A reception robot's fixed head is a ball, 244 mm wide, 208 mm high and, as its halves are less than half balls, 196 mm deep; this part is its rear half, painted, for indoor use, 120 a year. With the centre of this half's own ball, 208 mm high and deep, as datum, the joint to a front half of the same outline lies 6 mm behind it with a 1 mm gap; screw sleeves bonded inside have 10.2 mm spigots to locate at x ±55, z ±54, pointing rearward; and a neck 54 mm across, with a 22 mm cable way, is bonded underneath, 34 mm behind the datum. A hand may push the head with 50 N, and tooling money is short.

Both halves have one outline, so one form can serve for both if this half is vacuum-formed. I use 6 mm ABS sheet. The half ball has 1.8 times the area of its opening, and with a short rim to saw off about twice, so the sheet thins to the drawn 3 mm on average; a 3 mm sheet would end at about 1.5 mm. Drawn over the form, it thins most near the edge, where the neck sits, so the first shell's wall is to be measured there.

A ball cut exactly at its middle would have a wall parallel to the pull at its edge. With the joint 6 mm behind the centre, the wall there leans about 3.3°, and the shell releases. The edge is sawn 0.5 mm short of the joint, which gives half of the seam's gap.

Four 10.5 mm holes take the sleeves' spigots with 0.3 mm of play. They place the sleeves while the glue sets, and the screws are then reached from behind, where visitors seldom look. A 16 mm hole in the underside passes the cables. It is smaller than the neck's 22 mm way, so the neck's whole end keeps shell to bond to, and the 50 N goes down through that joint.

CAD program (FreeCAD, mm):

```python
"""Head back. The origin is the centre of this half's own ball; the robot's rear is toward -y."""

import FreeCAD as App
import Part
from FreeCAD import Vector

WALL = 3
SEAM = 1
FAR = 700
LOOM_HOLE = 16
HEAD_HALF, HEAD_R, HEAD_SEAM = 122, 104, -6
HEAD_SCREW, HEAD_ACCESS_D = (55, 54), 7
HEAD_SCREWS = [(i * HEAD_SCREW[0], j * HEAD_SCREW[1]) for i in (-1, 1) for j in (-1, 1)]
NECK_Y = 22
HEAD_LOOM = (0, 2 * HEAD_SEAM - NECK_Y)
SPIGOT = 3.5
HEAD_HOLE = HEAD_ACCESS_D + SPIGOT


def head_body(wall):
    """The head's ball, stretched along x."""
    radius = HEAD_R - wall
    stretch = App.Matrix()
    stretch.A11 = (HEAD_HALF - wall) / radius
    return Part.makeSphere(radius).transformGeometry(stretch)


def slab(x, y, z):
    """A block between the limits given on each axis."""
    return Part.makeBox(x[1] - x[0], y[1] - y[0], z[1] - z[0], Vector(x[0], y[0], z[0]))


def head_half():
    """A formed sheet, sawn square at its parting."""
    block = slab((-FAR, FAR), (-FAR, HEAD_SEAM - SEAM / 2), (-FAR, FAR))
    return head_body(0).common(block).cut(head_body(WALL))


back = head_half()
for x, z in HEAD_SCREWS:
    back = back.cut(Part.makeCylinder(HEAD_HOLE / 2, FAR, Vector(x, 0, z), Vector(0, -1, 0)))
back = back.cut(Part.makeCylinder(LOOM_HOLE / 2, FAR, Vector(*HEAD_LOOM, 0), Vector(0, 0, -1)))

result = back
Part.show(result)
```
